The electronics box on an outdoor mower has a lid with a foam seal, but its walls are only 1.2 mm thick. The foam needs something wider to press on, all round.

- Box inside: 159.6 × 397.6 mm, in DC01 steel. The two corners at one long wall are folded, with 1.2 mm inside radii; the two at the other are square, where the walls are welded together.
- Foam tape on the lid: 10 mm wide and 5 mm thick, its outer edge in line with the box's inner faces.
- The closed lid stops 3.5 mm above the box's top edge.
- Motor drivers and other units are lowered in from above; keep an opening of at least 130 × 360 mm.
- The box must be watertight, and is coated after joining.
- Quantity: 200 a year.

A flat frame set flush with the top of the walls gives the foam an even seat. The foam is then squeezed from 5 to 3.5 mm, or 30 per cent, along its whole length.

The frame is 159.2 × 397.2 mm, which is 0.2 mm smaller on each side than the box's inside, with 1.2 mm corners to match the folded ones, so that it drops in and can be welded tight all round. At the full 159.6 × 397.6 mm it would have no play, and a box that is folded a few tenths too small wouldn't take it. The weld fills the gap, which is widest in the square corners, at 0.8 mm. Its bars are 9 mm wide, which carries nearly all of the 10 mm tape and leaves an opening of 141.2 × 379.2 mm for the units. The inner corners have 4 mm radii.

It is one piece, laser-cut from the same 1.2 mm DC01 as the box. Four separate strips would put a joint in each corner, right under the seal. Such a thin, long frame would bend in a tumbler, so its edges are brushed by hand. It is powder-coated with the box.

The part in build123d (millimetres):

```python
"""Control box ledge. Welded into the top of the box, for the lid's seal to bear on."""

from build123d import *

SHEET = 1.2
DECK_REAR = -33
CONTROL_X = (-195, DECK_REAR)
CONTROL_HALF = 200
LEDGE_W = 9
WELD_GAP = 0.2  # each side, so that it goes into a box that is folded a little small
CONTROL_INSIDE = (CONTROL_X[1] - CONTROL_X[0] - 2 * SHEET, 2 * (CONTROL_HALF - SHEET))


def frame(length, width, bar, t):
    """Its top lies at z = 0."""
    with BuildPart() as ring:
        with BuildSketch():
            RectangleRounded(length, width, SHEET)
            RectangleRounded(length - 2 * bar, width - 2 * bar, 4, mode=Mode.SUBTRACT)
        extrude(amount=-t)
    return ring.part


result = frame(*[side - 2 * WELD_GAP for side in CONTROL_INSIDE], LEDGE_W, SHEET)
```
